One side of a drone's camera cage, on the craft's right. It stands between a floor plate and a roof plate 28 mm apart, and its inner face is 11 mm from the centreline.

Measure from the camera's pivot, 14.5 mm above the floor. M3 screws enter from below 9.7 mm ahead of it and 22.8 mm behind, reaching 6.8 and 6 mm in. Others enter from above, straight over the pivot and 34.5 mm behind, reaching 6 mm. All are on a line 13.75 mm from the centreline. At the pivot sits a round-ended silicone plug, 11.25 x 8.25 mm with its long side level, which must be gripped. The camera is 20 mm wide; its 21 mm lens barrel begins 8.5 mm ahead of the pivot and tilts up to 40 degrees. From 30.3 mm behind the pivot, an arm, the deck on it and a screw's end stand up to 10 mm above the floor.

The roof presses down with about 7 N at most, but the cage takes hard blows in a nose-down crash. 600 a year.

Screws entering the edges set the thickness. At 5.5 mm, an M3 thread has 1.25 mm of metal on each side, less only where the outer edge is bevelled. The 7 N from above is trivial, so crash strength picks the material: 7075-T6, milled from plate and tapped.

The plug's slot is 11 x 8 mm, which squeezes the silicone by 0.25 mm. One top screw comes down straight over it, so its thread stops at 7 mm and its drill 0.8 mm further, leaving 1.7 mm above the slot. Both foot threads are 7.6 mm deep, which suits the longer front screw.

On the inner face, a 1.4 mm deep relief gives the lens barrel 1.9 mm of room at its sides instead of 0.5 while it looks level. The relief ends 6.2 mm ahead of the pivot, so at 40 degrees the barrel's rear rim swings back past it and has only 0.5 mm again, which still clears. The lower edge is raised between the two feet, and a window behind the camera takes out weight. The outer edge has a 0.7 mm bevel.

CAD program (FreeCAD, mm):

```python
"""Right camera plate. x = 0 is its inner face, and its outer face lies at -x.
The nose points to -y and z is up; the camera's pivot is at y = -88.8, z = 20.5."""

import math
import FreeCAD as App
import Part
from FreeCAD import Vector

ARM_T, PLATE_T, BAY_H = 5, 2, 21
ARM_Z = 6  # the floor plate's top
ARM_TOP = ARM_Z + ARM_T
DECK_Z = ARM_TOP + PLATE_T
TOP_Z = DECK_Z + BAY_H
CAGE_T = 5.5
CAGE_TOP_Y, CAGE_FOOT_Y = (-88.8, -54.3), (-98.5, -66)  # top screws, foot screws
CAGE_TOP_THREAD, CAGE_FOOT_THREAD, CAGE_REBATE, CAGE_BEVEL = 7, 7.6, 1.4, 0.7
CAGE_RUN_OUT = 0.8  # drilled past each thread; the drill's point stays clear of the insert's seat and the lens relief
ROOF_FRONT = -92
CAMERA_Y = -88.8
CAMERA_Z = 20.5
INSERT_W = 8
INSERT_L = 11


def rounded_edges(corners):
    """Lines and arcs through corners (y, z, radius)."""
    spots, runs = [Vector(0, y, z) for y, z, _ in corners], []
    for k, (at, (_, _, radius)) in enumerate(zip(spots, corners)):
        back, on = (spots[k - 1] - at).normalize(), (spots[(k + 1) % len(spots)] - at).normalize()
        half = math.acos(back.dot(on)) / 2
        reach = radius / math.tan(half)
        runs.append([at + back * reach, at + (back + on).normalize() * (radius / math.sin(half) - radius), at + on * reach])
    edges = []
    for k, run in enumerate(runs):
        edges.append(Part.Arc(*run).toShape())
        edges.append(Part.LineSegment(run[-1], runs[(k + 1) % len(runs)][0]).toShape())
    return edges


def outline(corners):
    """A face from corners (y, z, radius), at x = 0."""
    return Part.Face(Part.Wire(rounded_edges(corners)))


def slot(y, z, length, width):
    """A face with round ends, long in y, at x = 0."""
    r, reach = width / 2, (length - width) / 2
    a, b = Vector(0, y - reach, z - r), Vector(0, y + reach, z - r)
    c, d = Vector(0, y + reach, z + r), Vector(0, y - reach, z + r)
    return Part.Face(Part.Wire([
        Part.LineSegment(a, b).toShape(),
        Part.Arc(b, Vector(0, y + length / 2, z), c).toShape(),
        Part.LineSegment(c, d).toShape(),
        Part.Arc(d, Vector(0, y - length / 2, z), a).toShape(),
    ]))


CAGE_PROFILE = [(-103.5, ARM_Z, 1), (-105, 13.5, 3), (-105, 21, 10), (-100, 30.5, 10), (ROOF_FRONT, TOP_Z, 1), (-50.5, TOP_Z, 1),
                (-50.5, 23.5, 2), (-57, 23.5, 2.5), (-61, 17, 4), (-61, ARM_Z, 1), (-71, ARM_Z, 1), (-75, 10, 2.5), (-89.5, 10, 2.5), (-93.5, ARM_Z, 1)]
CAGE_WINDOW = [(-80, 14.5, 2.2), (-72, 14.5, 2.2), (-62, 26.5, 2.2), (-66, 30.5, 2.2), (-80, 30.5, 2.2)]
CAGE_RELIEF = [(-112, 15.5, 2.2), (-95, 15.5, 2.2), (-95, 37, 2.2), (-112, 37, 2.2)]
CAGE_TAPS = [(y, TOP_Z, -1, CAGE_TOP_THREAD) for y in CAGE_TOP_Y] + [(y, ARM_Z, 1, CAGE_FOOT_THREAD) for y in CAGE_FOOT_Y]


def make_left_camera_plate():
    piece = outline(CAGE_PROFILE).extrude(Vector(CAGE_T, 0, 0))
    piece = piece.makeChamfer(CAGE_BEVEL, [e for e in piece.Edges if e.CenterOfMass.x > CAGE_T - 0.01])
    piece = piece.cut(outline(CAGE_WINDOW).extrude(Vector(CAGE_T, 0, 0)))
    piece = piece.cut(slot(CAMERA_Y, CAMERA_Z, INSERT_L, INSERT_W).extrude(Vector(CAGE_T, 0, 0)))
    piece = piece.cut(outline(CAGE_RELIEF).extrude(Vector(CAGE_REBATE, 0, 0)))
    for y, z, way, depth in CAGE_TAPS:
        at, along = Vector(CAGE_T / 2, y, z), Vector(0, 0, way)
        piece = piece.cut(Part.makeCylinder(3 / 2, depth, at, along))
        piece = piece.cut(Part.makeCylinder(2.5 / 2, depth + CAGE_RUN_OUT, at, along))
    return piece


left = make_left_camera_plate()

result = left.mirror(Vector(0, 0, 0), Vector(1, 0, 0))
Part.show(result)
```
